- The visible leaf of a parcel locker's door, in the middle of three rows. Left and right lockers share the cabinet's centre line.
- From that line to the frame's jamb is 290 mm. The hinge's 4 mm knuckle lies in the gap at the jamb.
- The seams to the doors above and below are 203 mm apart, centre to centre. All visible gaps are 3 mm, except at the hinge.
- A hinge and a stiffening pan with the latch hook are fixed behind it. Nothing may show in front.
- Opened by hand many times a day, indoors; wiped with cleaner.
- 400 a year, half for each side.

The pan behind gives the stiffness, so the leaf can be a plain flat sheet. I cut it 284 × 200 mm: 1.5 mm back from the centre line and from each seam makes the 3 mm gaps, and 4.5 mm at the jamb clears the hinge's knuckle.

All four corners have the same 2.5 mm radius and there are no holes, so turning the blank over makes the other side's door. One blank covers all 400.

The material is 5052, 2 mm thick. The leaf weighs 0.30 kg, where steel would weigh 0.9 kg on the hinge. Hinge and pan go on studs welded to the back through a template, which keeps the front free of screws. Powder coating follows the welding, with all of a cabinet's doors in one batch so that their colour matches.

The model, in OpenSCAD:

```openscad
// Middle door.

$fn = 96;

CAB_W = 612;
RIM_W = 16;
SEAMS_Z = [493, 739.5, 942.5];
DOOR_GAP = 3;
DOOR_T = 2;
DOOR_CORNER = 2.5;
HINGE_GAP = 4.5;
OPENING_HALF = CAB_W / 2 - RIM_W;
DOOR_HALF = OPENING_HALF - HINGE_GAP;

row = 1;

low = SEAMS_Z[row] + DOOR_GAP / 2;
high = SEAMS_Z[row + 1] - DOOR_GAP / 2;

module outline() {
    offset(r = DOOR_CORNER)
        offset(delta = -DOOR_CORNER)
            translate([DOOR_GAP / 2, low])
                square([DOOR_HALF - DOOR_GAP / 2, high - low]);
}

// Sketch in x and z; extrudes toward -y.
translate([0, DOOR_T / 2, 0])
    rotate([90, 0, 0])
        linear_extrude(height = DOOR_T)
            outline();
```
